A robot's gripper has two palms, 56 mm apart, between which its finger links swing. We need 60 a year.

From the tool flange's face (x) and the roll axis (y), in mm, each palm meets:

- the gripper's base: M5 threads at x = 8, y = ±40 and ±58;
- the grip motor's carrier: M5 threads at x = 102, y = ±21;
- four link pins of 10 mm, held fast in both palms, at (60, ±48) and (35, ±70).

The grip motor, 42 mm in diameter, lies on the axis from x = 108 to 188, and should be covered. The upper palm also carries a camera, by two M4 screws from below at (75, ±12), with its 3.5 mm lead passing at (35, 0).

With the full grip of 600 N on a finger's tip, each outer pin is loaded with 4.2 kN and each inner pin with less, shared by both palms. Rain and knocks are usual.

Two like plates are simpler than an upper and a lower one, so both have the camera's holes and the 14 mm lead hole, though only one uses them. The outline is symmetrical about the axis.

Each plate is laser-cut from 4.76 mm 6061-T6. An outer pin puts 2.1 kN on it, or 2,100/(10 × 4.76) = 44 MPa in the hole. That is low enough for the pins to sit in the plate without bushes. Their holes are reamed 0.02 mm under 10, so the pins are pressed in and only the links turn.

Near the base the plate is up to 164 mm wide, to hold the outer pins with metal round them. Ahead of the motor's carrier it narrows to a tongue that ends at x = 190 and shields the motor, leaving the space beside it to the fingers. Corners are rounded by 3 to 12 mm, and the plate is painted.

The part in CadQuery (millimetres):

```python
"""Palm plate. Drawn as the upper one; the lower one is the same.
The tool flange's face lies at x = 150 here, and the roll axis at y = z = 0."""

import cadquery as cq

T5 = 4.76
CLEARANCE = {3: 3.4, 4: 4.5, 5: 5.5, 6: 6.6, 8: 9, 10: 11, 12: 13.5}  # ISO 273, medium
TIGHT = -0.02

ROLL_FACE = 112
TOOL_FACE = 38
BASE_X = (ROLL_FACE + TOOL_FACE, ROLL_FACE + TOOL_FACE + 16)
PALM_HALF = 28
PALM_Y = 80
PALM_END = 340
MOTOR_BLOCK_X = (246, 258)
INNER_PIVOT = (210, 48)
OUTER_PIVOT = (185, 70)
PIN_D = 10
BASE_POINTS = [((BASE_X[0] + BASE_X[1]) / 2, y) for y in (-58, -40, 40, 58)]
BLOCK_POINTS = [((MOTOR_BLOCK_X[0] + MOTOR_BLOCK_X[1]) / 2, y) for y in (-21, 21)]
HAND_CAMERA_POINTS = [(225, -12), (225, 12)]
HAND_LEAD_HOLE = (185, 0)

half = [(BASE_X[0], PALM_Y - 10, 3), (OUTER_PIVOT[0] - 10, PALM_Y + 2, 12), (250, PALM_Y - 4, 12), (275, 30, 12), (PALM_END, 20, 8)]
plate = (
    cq.Workplane("XY", origin=(0, 0, PALM_HALF))
    .polyline([(x, -y) for x, y, r in half] + [(x, y) for x, y, r in half[::-1]])
    .close()
    .extrude(T5)
)
for x, y, r in half:
    plate = (
        plate.edges("|Z")
        .filter(lambda e: abs(e.Center().x - x) < 0.01 and abs(abs(e.Center().y) - y) < 0.01)
        .fillet(r)
    )

plate = (
    plate.faces(">Z")
    .workplane(origin=(0, 0, 0))
    .pushPoints([(x, s * y) for x, y in (INNER_PIVOT, OUTER_PIVOT) for s in (-1, 1)])
    .hole(PIN_D + TIGHT)
    .pushPoints([HAND_LEAD_HOLE])
    .hole(14)
    .pushPoints(BASE_POINTS + BLOCK_POINTS)
    .hole(CLEARANCE[5])
    .pushPoints(HAND_CAMERA_POINTS)
    .hole(CLEARANCE[4])
)

result = plate
```
